Four long legs for the left side of a shaking toy spider must quiver as it runs, without carrying it. Measured from the floor under mid-body (x left, y tailward), they leave the body at (15.5, −15.7, 15.6), (17.8, −10, 15.9), (21.6, −0.4, 16.7) and (22.6, 9.3, 17) through notches 4.7 mm wide. Their roots share a slot between two shells (in plan an oval 42 × 39.2 about y 4.3, joined by one 20.6 × 24.6 about y −17.3), from z 12 to 16 and y −17.5 to 14.5, its floor rising to z 13.8 over the last 2.5 mm, with three 3.4 mm posts at (7.7, −14.1), (12.9, −3) and (13.9, 8) that end at z 15, and a 1.0 mm wall above the slot with free room behind it. The feet may reach 65 mm out, 85 forward and 75 back but stay off the floor; a child pulls any leg with 70 N, and a million sets are made a year.

Passive legs that quiver call for a soft material, and one set of four saves sorting loose legs. The set is moulded in TPE, a copolyester elastomer of Shore 40 D, stiff enough that the front tip droops only an estimated 0.75 mm of its 3.9 mm clearance. The plastic enters at the root bar, and the parting follows each arch.

The bar is 2.7 mm wide and fills the slot. Three lugs, 6.2 mm across with 3.6 mm holes, drop over the posts. A flange rises 1.2 mm behind the upper wall, so a pulled leg draws it against that wall.

Each leg has six segments with flared knuckles, about 4 mm thick at the hip and 2.0 mm at the rounded tip. The child's pull sets the toes' thickness: in a toe that narrows to 1.5 mm, 70 N makes 40 MPa. I expect such a toe to hold 45 to 55 N, 15 to 25 N short of the brief. At the same stress, toes of 1.7 to 1.8 mm at their waists may also fail, from 58 N up. So every toe is at least 2.0 mm thick from its neck to its rounded tip. There 70 N makes 22 MPa, and the toe should hold 80 N or more; a pull test must confirm it before the mould is cut.

CAD program (CadQuery, mm):

```python
"""Left legs.

The origin is the brief's, but the set is built turned 37 degrees about z, clockwise seen from above; turn it back to fit it to the body.
"""

import math
import cadquery as cq

DOME_WALL = 1.0
PLAY = 0.1
LOW_SEAM = 12  # round the head, and under the leg slots
HIGH_SEAM = 16  # round the tail, and over the leg slots
SLOT_FRONT, SLOT_BACK = -17.5, 14.5
LOWER_RIM = [(SLOT_BACK - 2.5, LOW_SEAM), (SLOT_BACK, LOW_SEAM + 1.8), (SLOT_BACK + 0.2, HIGH_SEAM)]
ABDOMEN = (-16.7, 25.3, 19.6)
THORAX = (-27.6, -7, 12.3)
LEGS = [
    [(9.7, -14.5, 14), (15.5, -15.7, 15.6), (29.4, -25.6, 26.4), (32.6, -30, 26.5), (44.5, -50.9, 24.6), (49.8, -67.2, 12.5), (52, -76, 4.3)],
    [(12.9, -8.2, 14), (17.8, -10, 15.9), (32.8, -14.1, 21.7), (38.4, -18.7, 20.6), (53.7, -34.8, 15.7), (57, -46.8, 11.1), (54.5, -53.6, 7.4)],
    [(17, -0.6, 14), (21.6, -0.4, 16.7), (34, 4.6, 22.3), (39, 8, 22.2), (51, 22.8, 18.1), (54.6, 34.7, 12.8), (54.5, 40.2, 9.2)],
    [(17.1, 7.6, 14), (22.6, 9.3, 17), (27.8, 18.3, 25.4), (29.3, 26.3, 25), (31.2, 51.4, 17.2), (24.9, 60.8, 13.3), (18.2, 67.5, 8.9)],
]
LEG_THICK = [  # the toes, last in each row, bear a pull of 70 N: at least 2 thick, also at the neck
    [(3.8, 3.9, 4.3), (4.3, 2.9, 3.9), (3.6, 3.6, 3.9), (4.4, 3.1, 3.6), (3.3, 2.2, 2.6), (2.6, 2, 2)],
    [(3.8, 3.9, 4.3), (3.7, 3, 4.1), (3, 3.1, 3.7), (3.8, 2.7, 3.4), (2.9, 2, 2.4), (2.6, 2, 2)],
    [(3.8, 3.9, 4.3), (4.3, 3.5, 4.4), (3.3, 3.7, 4), (4, 2.9, 3.5), (3.1, 2.5, 2.9), (2.6, 2, 2)],
    [(3.8, 3.9, 4.3), (3.8, 3.3, 4.5), (3.4, 3.9, 4.1), (4.2, 2.9, 3.9), (3.1, 2.3, 2.9), (2.6, 2, 2)],
]
SWELLS = [0.35, 0.35, 0.3, 0.1, 0.15, 0.2]  # where each segment's swell lies along it
WAIST, NECK, KNUCKLE = 0.72, 0.8, 0.7  # the waist's place, the neck's share of the swell, the rounding of a segment's end
LEG_BOWS = [{1: (0, 0, 0.3), 5: (0.3, 0, 0.4)}, {1: (0, 0, 0.9), 4: (0.8, 0.2, 0)}, {1: (0, 0, 0.5)}, {1: (0.6, -0.3, 0), 2: (0, 0, 0.6), 5: (0, 0, 0.3)}]  # the curved segments
MITRE, TIP = 4, 0.5  # how far a joint's slant reaches into a segment; the flat on a tip
BAR_SUNK, BAR_WIDE = 0.6, 2.7
BAR_FLANGE, BAR_FLANGE_ENDS = 1.2, (-11.5, 13)  # stands behind the upper shell's wall, so that no leg pulls out
LEDGE_ENDS, LEDGE_Z, LEDGE_HIGH = (-6.4, -1.6), 13.9, 1.3  # the rib between the second and the third hip
BAR_EYES = [(7.7, -14.1), (12.9, -3), (13.9, 8)]
EYE_LUG = 6.2
EYE_HIGH = 2.4
EYE_POST = 3.4
LEGS_TURN = 37  # a leg set's own axes lie square to its front leg
FAR = 50


def oval(size, inset, z, high):
    front, back, half = size
    plane = cq.Plane((0, (front + back) / 2, z), (0, 1, 0), (0, 0, 1))
    return cq.Workplane(plane).ellipse((back - front) / 2 - inset, half - inset).extrude(high)


def under_rim(rim):
    """A prism across the body from an outline of (y, z)."""
    outline = [(-FAR, LOW_SEAM), *rim, (FAR, HIGH_SEAM), (FAR, -FAR), (-FAR, -FAR)]
    return cq.Workplane("YZ").polyline(outline).close().extrude(FAR, both=True)


def spine(joints, bows, number, share):
    """The cross plane of a jointed limb, a share of the way along one segment: square to it, and mitred at the joints."""
    points = [cq.Vector(joint) for joint in joints]
    ways = [(b - a).normalized() for a, b in zip(points, points[1:])]
    start, run, bow = points[number], points[number + 1] - points[number], cq.Vector(bows.get(number, (0, 0, 0)))
    normal = (run + bow * 4 * (1 - 2 * share)).normalized()
    for other, gone in ((max(number - 1, 0), share), (min(number + 1, len(ways) - 1), 1 - share)):
        pull = max(0, 1 - gone * run.Length / min(MITRE, run.Length / 2)) ** 2
        normal = normal * (1 - pull) + (ways[number] + ways[other]).normalized() * pull
    x_dir = normal.cross(cq.Vector(0, 0, 1)).cross(normal * -1)
    return cq.Plane(start + run * share + bow * 4 * share * (1 - share), x_dir, normal)


def girth(along, long, thick, swell, neck, next_neck):
    """A segment's radius: from its neck over a swell and a waist to a flared knuckle, or to a round tip."""
    full, waist, last = (d / 2 for d in thick)
    crest, hollow, knuckle = swell * long, WAIST * long - KNUCKLE, long - KNUCKLE
    if along < crest:
        return neck + (full - neck) * math.sin(math.pi / 2 * along / crest)
    if along < hollow:
        return waist + (full - waist) * math.cos(math.pi / 2 * (along - crest) / (hollow - crest)) ** 2
    if along < knuckle:
        share = (along - hollow) / (knuckle - hollow)
        return waist + (last - waist) * (share if last < waist else math.sin(math.pi / 2 * share) ** 2)
    return next_neck + (last - next_neck) * math.sqrt(max(0, 1 - ((along - knuckle) / KNUCKLE) ** 2))


def limb(joints, thicks, swells, bows, neck_share=NECK):
    """A leg: one loft through circles for each segment."""
    necks, segments = [neck_share * thick[0] / 2 for thick in thicks] + [TIP / 2], []
    for number, (thick, swell) in enumerate(zip(thicks, swells)):
        long = math.dist(joints[number], joints[number + 1])
        count = 10 + round(long / 3)
        circles = []
        for step in range(count + 1):
            share = math.sin(math.pi / 2 * step / count) ** 2
            radius = girth(share * long, long, thick, swell, *necks[number:number + 2])
            circle = cq.Wire.makeCircle(radius, cq.Vector(0, 0, 0), cq.Vector(0, 0, 1))
            circles.append(circle.moved(spine(joints, bows, number, share).location))
        segments.append(cq.Solid.makeLoft(circles))
    sides = [face for piece in segments for face in piece.Faces() if face.geomType() != "PLANE"]
    ends = [
        cq.Workplane(obj=piece).faces(cq.selectors.NearestToPointSelector(at)).val()
        for piece, at in ((segments[0], joints[0]), (segments[-1], joints[-1]))
    ]
    return cq.Solid.makeSolid(cq.Shell.makeShell(sides + ends))


def root_bar(ovals, sunk, start, end, z, high):
    """The bar that carries four legs and fills the slot between the shells."""
    bar = cq.Workplane()
    for size in ovals:
        bar = bar.union(oval(size, sunk, z, high))
    for size in ovals:
        bar = bar.cut(oval(size, BAR_SUNK + BAR_WIDE, z, high))
    return bar.intersect(cq.Workplane().box(FAR, end - start, high, centered=False).translate((0, start, z)))


def make_left_legs():
    eyes = cq.Workplane("XY", origin=(0, 0, LOW_SEAM)).pushPoints(BAR_EYES)
    legs = (
        root_bar([ABDOMEN], DOME_WALL + 2 * PLAY, *BAR_FLANGE_ENDS, HIGH_SEAM - 1, BAR_FLANGE + 1)
        .union(root_bar([ABDOMEN, THORAX], BAR_SUNK, SLOT_FRONT + PLAY, SLOT_BACK - PLAY, LOW_SEAM, HIGH_SEAM - LOW_SEAM))
        .union(root_bar([ABDOMEN], 0, *LEDGE_ENDS, LEDGE_Z, LEDGE_HIGH))
        .union(eyes.circle(EYE_LUG / 2).extrude(EYE_HIGH, combine=False))
        .cut(eyes.circle(EYE_POST / 2 + PLAY).extrude(HIGH_SEAM, combine=False))
        .cut(under_rim(LOWER_RIM).translate((0, -PLAY, 0)))
    )
    for joints, thicks, bows in zip(LEGS, LEG_THICK, LEG_BOWS):
        legs = legs.union(cq.Workplane(obj=limb(joints, thicks, SWELLS, bows)))
    return legs.rotate((0, 0, 0), (0, 0, 1), -LEGS_TURN)


result = make_left_legs()
```
